In an 8 mm pneumatic bore, a ring magnet 7.5 mm outside, 5 mm inside and 2 mm thick must ride with the piston, so that switches outside the cylinder can read it. This part carries the magnet between the end of a 3.95 mm rod and the piston's front face. An M2.5 stud runs through the whole stack and clamps it. The magnet is brittle and must not carry the clamping force or the blows of up to 76 N along the stack. The piston's front face has an O-ring recess 3.7 mm across round the stud, which this part has to close. On the rod side, a soft bumper 6.8 mm across needs a flat seat. The yearly need is 12,000.

The force has to go round the magnet, so the holder is a flange with a hub that passes through the ring. I turn it from C360 brass, which is non-magnetic and doesn't draw the field away from the switches.

The hub is 4.9 mm across and 2.1 mm long. That leaves the magnet 0.1 mm of play both ways, trapped but never squeezed. The hub's end also covers the 3.7 mm recess. It bears on a ring of about 4 mm², where 76 N makes 19 MPa. The stud's clamping force takes the same path and counts for more: tightened to 0.2 N m, with a torque factor of 0.2, an M2.5 thread pulls 0.2 / (0.2 × 0.0025) = 400 N. Blow and clamp together are 476 N, or about 120 MPa. Half-hard C360 yields at about 300 MPa, so the hub holds, and the bar has to be ordered half-hard.

The flange is 1 mm thick and 7.6 mm across, which supports the whole bumper and clears the bore by 0.2 mm all round. A 2.6 mm hole passes the stud. Hub, flange and bore come from one chucking, so they run true to each other.

The model, in build123d:

```python
"""Magnet holder. Its hub carries the stud's pull past the magnet, and closes the piston's gland."""

from math import radians, tan
from build123d import *

FINE_EDGE = 0.2
DRILL_POINT = 140
SHANK_HOLE_D = 2.6
HOLDER_D, HOLDER_FLANGE = 7.6, 1
MAGNET_BORE = 5
MAGNET_THICK = 2
MAGNET_PLAY = 0.1
GLAND_EDGE = 0.1
HOLDER_HUB_D, HOLDER_HUB = MAGNET_BORE - MAGNET_PLAY, MAGNET_THICK + MAGNET_PLAY
UP = (Align.CENTER, Align.CENTER, Align.MIN)


def drilled(d, depth, mouth=FINE_EDGE, point=DRILL_POINT):
    """The room of a hole along -z, with its chamfered mouth and the drill's point."""
    with BuildPart() as hole:
        with BuildSketch(Plane.XZ):
            rim = [(d / 2 + mouth, 0), (d / 2, -mouth)] if mouth else [(d / 2, 0)]
            Polygon((0, -depth - d / 2 / tan(radians(point / 2))), (d / 2, -depth), *rim[::-1], (0, 0), align=None)
        revolve(axis=Axis.Z)
    return hole.part


def rims(part, *zs):
    """The outer edges of the faces that lie across z at these heights."""
    return [edge for face in part.faces().filter_by(Plane.XY) if any(abs(face.center().Z - z) < 1e-6 for z in zs) for edge in face.outer_wire().edges()]


length = HOLDER_FLANGE + HOLDER_HUB
with BuildPart() as holder:
    Cylinder(HOLDER_D / 2, HOLDER_FLANGE, align=UP)
    Cylinder(HOLDER_HUB_D / 2, length, align=UP)
    chamfer(rims(holder, 0, length), FINE_EDGE)
    with Locations((0, 0, length)):
        add(drilled(SHANK_HOLE_D, length, GLAND_EDGE), mode=Mode.SUBTRACT)

result = holder.part
```
